Four of a cargo drone's eight rotors turn clockwise seen from above and must blow downward. Their propeller is 254 mm in diameter with 127 mm pitch, and is clamped on a 5 mm shaft between a serrated motor seat 14 mm across and a 10 mm washer, with 16 mm of M5 thread beyond the seat for propeller, washer and a 6.2 mm lock nut. Two stand on their motors and two hang under theirs, all the same way up, so either end of the hub must fit the seat. The motor gives 0.42 N m continuously and 0.6 N m at its peak; the propeller turns at up to 14,000 rpm and makes up to 38 N of thrust. It flies over bare ground, gets chipped and is thrown away, and 2,000 are needed a year.

As a wearing part made 2,000 times a year, the propeller is injection moulded. PA6-GF30 gives thin blades the stiffness to hold their angle; each carries up to 38 / 3 = 12.7 N.

The diameter is fixed, so three blades rather than two take up the motor's torque. Blade angles follow the pitch over the working part: 13 degrees at radius 88 mm gives 2π x 88 x tan 13° = 128 mm. Nearer the hub the angle stays at or below 31 degrees.

The chord is widest, 25 mm, between radii 42 and 56 mm, and falls to 6.5 mm at the tip. Thickness falls from 4.4 mm inside the hub to 1 mm, which keeps mass away from the tips. Both edges end in a 0.5 mm land that the mould can fill.

The hub is 13.5 mm across and 8 mm high, which with a 1 mm washer and the nut uses 15.2 of the 16 mm of thread. Its 5.1 mm bore is reamed after moulding, and each propeller is balanced.

The model, in CadQuery:

```python
"""Clockwise propeller, its upper side toward +z. The origin is in the middle of the hub, 4 mm from the motor seat."""

import math
import cadquery as cq

PIN_DRAFT = 0.5
BLADES, PROP_HUB_D, PROP_HUB_H, PROP_BORE = 3, 13.5, 8, 5.1
BLADE_ROWS = [(4, 10.5, 24, 4.4, 4.8, 2.3), (12, 13, 29, 4, 5.7, 2.7), (20, 17, 31, 3.4, 7, 3), (30, 22, 29, 2.9, 9, 3), (42, 25, 25, 2.6, 10.6, 3), (56, 25, 20, 2.3, 11, 2.8),
              (72, 22.5, 15.5, 2, 10.2, 2.4), (88, 19, 13, 1.7, 8.6, 2), (104, 14.5, 11, 1.4, 6.4, 1.6), (117, 10.5, 10, 1.2, 4.4, 1.2), (127, 6.5, 9, 1, 2.4, 0.9)]
BLADE_CAMBER = 0.035
BLADE_LAND = 0.5  # leading and trailing edges
CHORD_STEPS = (0, 0.04, 0.12, 0.25, 0.42, 0.6, 0.8, 1)


def camber_point(row, u):
    """The middle of a blade's section at the fraction u of its chord, from the leading edge."""
    r, chord, angle, _, lead, height = row
    a = math.radians(angle)
    return cq.Vector(r, lead - u * chord * math.cos(a), height - u * chord * math.sin(a) + 4 * BLADE_CAMBER * chord * u * (1 - u))


def blade_section(row):
    half = [cq.Vector(0, 0, (BLADE_LAND + (row[3] - BLADE_LAND) * 2.6 * math.sqrt(u) * (1 - u)) / 2) for u in CHORD_STEPS]
    back = [camber_point(row, u) + h for u, h in zip(CHORD_STEPS, half)]
    face = [camber_point(row, u) - h for u, h in zip(CHORD_STEPS, half)]
    return cq.Wire.assembleEdges([cq.Edge.makeSpline(back, parameters=CHORD_STEPS), cq.Edge.makeLine(back[-1], face[-1]),
                                  cq.Edge.makeSpline(face, parameters=CHORD_STEPS), cq.Edge.makeLine(face[0], back[0])])


def make_anticlockwise_propeller():
    blade = cq.Workplane(obj=cq.Solid.makeLoft([blade_section(row) for row in BLADE_ROWS]))
    hub = cq.Solid.makeCone(PROP_HUB_D / 2, PROP_HUB_D / 2 - PROP_HUB_H * math.tan(math.radians(PIN_DRAFT)), PROP_HUB_H,
                            pnt=cq.Vector(0, 0, -PROP_HUB_H / 2))
    propeller = cq.Workplane(obj=hub).rotate((0, 0, 0), (0, 0, 1), 60)
    for i in range(BLADES):
        propeller = propeller.union(blade.rotate((0, 0, 0), (0, 0, 1), i * 360 / BLADES))
    return propeller.cut(cq.Workplane("XY").circle(PROP_BORE / 2).extrude(PROP_HUB_H, both=True))


result = make_anticlockwise_propeller().mirror("XZ")
```
